- Slim pinion shaft that brings the motor's turning into a robot wrist's bend drive.
- Positions in mm from the front face of the tip bearing, counting toward the motor.
- Bearings: 3 bore at 0 to 5; 5 bore at 23 to 28 and at 40 to 45.
- Driven wheel: 99 teeth, module 0.3, 20°, shift −0.4, axis 16.8 away, teeth from 9.5 to 14.
- A sleeve with 5.8 bore surrounds the shaft from 14.4 to 22.5 and turns at another speed. The shaft is inserted through it from the motor side, and its tip finds the front bearing out of sight.
- Clamp coupling: 5 bore, 45 to 55.
- Load: 0.38 N m at motor peak, about 0.46 N m when the unpowered wrist lands on its stop; 2,900 rpm.
- Greased; 300 a year.

The 16.8 mm centre distance leaves 13 teeth for the pinion, shifted +0.4. It is 4.74 mm across the tips, so it passes through the 5.8 mm sleeve. A landing puts 0.46/0.00195 = 236 N on these small teeth, which calls for 16MnCr5 with a hardened case.

Hung from the bearing at 23 mm, the pinion would tilt and load one end of its teeth. A nose beyond it runs in the tip bearing instead. The nose is 2.98 mm with a tapered lead-in, so it slides home unseen.

Necks of 3.3 mm at both ends of the teeth give the hob room. The rear one is this shaft's weakest section under torque: 16 × 460/(π × 3.3³) = 65 MPa in shear. It flares into the 5 mm shank. The tooth force bends this neck harder than the torque twists it. 236/cos 20° = 251 N at the middle of the teeth puts 251 × 9.25/23 = 101 N on the bearing at 23 mm. The neck begins 11.5 mm from that bearing's middle: 32 × 101 × 11.5/(π × 3.3³) = 329 MPa. With the shear that makes about 350 MPa, and the steel's core yields at about 600. A 6.2 mm collar sets the two rear bearings 12 mm apart. The shaft is turned in short stages so the bar stays stiff, then hobbed, hardened and ground at its three journals.

The model, in CadQuery:

```python
"""Bend input. z runs toward the motor; the tip bearing's front face, the brief's zero, lies at z = 52."""

import math
import cadquery as cq


def polar(radius, angle):
    return (radius * math.cos(math.radians(angle)), radius * math.sin(math.radians(angle)))


EDGE = 0.2
PRESSURE_ANGLE, FINE_BACKLASH = 20, 0.12  # module 0.3 teeth are thinned so that their centres may close by 0.1
MODULE, TEETH, SHIFT = 0.3, 13, 0.4
TIP_R = MODULE * (TEETH + 2 + 2 * SHIFT) / 2
B633_BORE, B633_WIDTH = 3, 5
B685_WIDTH = F685_WIDTH = 5
SLIDING, TIP_LEAD = 0.02, 0.6  # taken off a journal that enters its bearing out of sight, and its lead-in
SMALL_SHAFT = 5
BEND_TEETH = (61.5, 66)
BEND_INPUT_BEARING_Z = 75
HUB_BEARING_Z = 57
PLATE_BEARING_Z = 97
BEND_TIP_Z = HUB_BEARING_Z - B633_WIDTH
INPUT_END = 106.5


def half_tooth(r):
    """Half the angle that an involute tooth takes at radius r."""
    pitch_r = MODULE * TEETH / 2
    pressure = math.radians(PRESSURE_ANGLE)
    thickness = MODULE * (math.pi / 2 + 2 * SHIFT * math.tan(pressure) - FINE_BACKLASH)
    there = math.acos(min(pitch_r * math.cos(pressure) / r, 1))
    return thickness / (2 * pitch_r) + math.tan(pressure) - pressure - math.tan(there) + there


def hob(z0, z1):
    """The gaps of a spur gear; a tooth stands on +x."""
    radii = [TIP_R + MODULE * depth for depth in (-2.25, -1.1, 0.1)]
    flanks = []
    for k in range(TEETH):
        for side in (-1, 1):
            flanks.append([polar(r, 360 * k / TEETH + side * math.degrees(half_tooth(r))) for r in radii[::-side]])
    gaps = cq.Workplane("XY", origin=(0, 0, z0)).circle(TIP_R + 1).moveTo(*flanks[0][0])
    for i, (start, middle, end) in enumerate(flanks):
        if i:
            gaps = gaps.lineTo(*start)
        gaps = gaps.threePointArc(middle, end)
    return gaps.close().extrude(z1 - z0)


RUN_OUT_D, RUN_OUT_L, INPUT_FLARE, INPUT_COLLAR = 3.3, 2, 2.8, 6.2  # the neck behind an input pinion, for the hob, flares into its shank

tip_r = (B633_BORE - SLIDING) / 2
neck_r = RUN_OUT_D / 2
shank_r = SMALL_SHAFT / 2
collar_r = INPUT_COLLAR / 2
collar_z0 = BEND_INPUT_BEARING_Z + B685_WIDTH
collar_z1 = PLATE_BEARING_Z - F685_WIDTH
teeth_z0, teeth_z1 = BEND_TEETH

# Half section of the turned piece, its outer edges broken
blank = (
    cq.Workplane("XZ")
    .polyline([
        (0, BEND_TIP_Z - TIP_LEAD),
        (tip_r - TIP_LEAD, BEND_TIP_Z - TIP_LEAD),
        (tip_r, BEND_TIP_Z),
        (tip_r, HUB_BEARING_Z + 0.5),
        (neck_r, teeth_z0 - RUN_OUT_L),
        (neck_r, teeth_z0),
        (TIP_R - EDGE, teeth_z0),
        (TIP_R, teeth_z0 + EDGE),
        (TIP_R, teeth_z1 - EDGE),
        (TIP_R - EDGE, teeth_z1),
        (neck_r, teeth_z1),
        (neck_r, teeth_z1 + RUN_OUT_L),
        (shank_r, teeth_z1 + RUN_OUT_L + INPUT_FLARE),
        (shank_r, collar_z0),
        (collar_r - EDGE, collar_z0),
        (collar_r, collar_z0 + EDGE),
        (collar_r, collar_z1 - EDGE),
        (collar_r - EDGE, collar_z1),
        (shank_r, collar_z1),
        (shank_r, INPUT_END - EDGE),
        (shank_r - EDGE, INPUT_END),
        (0, INPUT_END),
    ])
    .close()
    .revolve(360, (0, 0, 0), (0, 1, 0))
)

result = blank.cut(hob(*BEND_TEETH))
```
